A robot's pedestal has a round steel column, 108 mm outside and 108.9 mm tall, between the table and a deck plate. It needs ribs at eight places: four in the corner between column and table, to widen its stance, and four in the corner under the deck plate, to stiffen the overhang. Each set is spaced by quarter turns. The deck is already welded to the column when the ribs come on. It has through holes for the robot's foot: two for 8 mm dowels on a 154 mm circle, opposite each other, and four M8 threads on a 150 mm circle, 45° to either side of the dowels.

When the arm tilts the pedestal, one rib can take up to 5 kN, spread along its level edge. Trays leave a clear circle of 170 mm round the column, so a rib may reach 31 mm outward. Upper and lower ribs stand above one another and share the column's height. Dust and splashes are normal. At 600 pedestals a year that makes 4,800 ribs.

Top and bottom corners are both square and carry like loads, so one flat shape serves all eight places, turned over for the deck. It is laser cut from 4.76 mm S235 plate, welded to the column, the upper four also to the deck, and painted with the pedestal.

It reaches 22 mm outward, which makes the stance 108 + 2 × 22 = 152 mm across opposite ribs, inside the 170 mm circle. Halfway between ribs the pedestal would tip over the line through two tips, and there the stance is only about 111 mm, hardly more than the bare column's. Along the column it is 32 mm tall, so an upper and a lower rib leave about 45 mm between them.

The inner corner is clipped by 6 mm, so the load's middle is 14 mm from the column, and the root is 26 mm tall. There the moment is 5,000 × 14 = 70,000 N mm, on a section of 4.76 × 26² / 6 = 536 mm³: 131 MPa, under 60% of the steel's yield.

The outer edge slopes, because the moment fades toward the tip. Both points end in 3 mm flats, since a sharp point would burn away under the weld.

The clip, at 45°, makes room for the weld between column and deck, a 4 mm bead. A square corner would strike it, and the rib couldn't seat.

All eight ribs are welded on 22.5° round from the line through the deck's dowel holes, where they clear these and the threads by over 20 mm. On that line two upper ribs would foul the dowel holes: the holes begin 73 mm from the column's axis, and the ribs end at 76 mm. The model shows a single rib without its place round the column.

CAD program (FreeCAD, mm):

```python
"""Gusset."""

import FreeCAD as App
import Part
from FreeCAD import Vector

GUSSET_W, GUSSET_H, GUSSET_T, GUSSET_TOE = 22, 32, 4.76, 3
GUSSET_CLIP = 6  # off the inner corner, clear of the weld between column and deck
# The ribs are welded on 22.5 degrees round from the line through the deck's dowel holes

profile = Part.makePolygon([
    Vector(GUSSET_CLIP, 0, 0),
    Vector(GUSSET_W, 0, 0),
    Vector(GUSSET_W, GUSSET_TOE, 0),
    Vector(GUSSET_TOE, GUSSET_H, 0),
    Vector(0, GUSSET_H, 0),
    Vector(0, GUSSET_CLIP, 0),
    Vector(GUSSET_CLIP, 0, 0),
])
piece = Part.Face(profile).extrude(Vector(0, 0, GUSSET_T))

result = piece
Part.show(result)
```
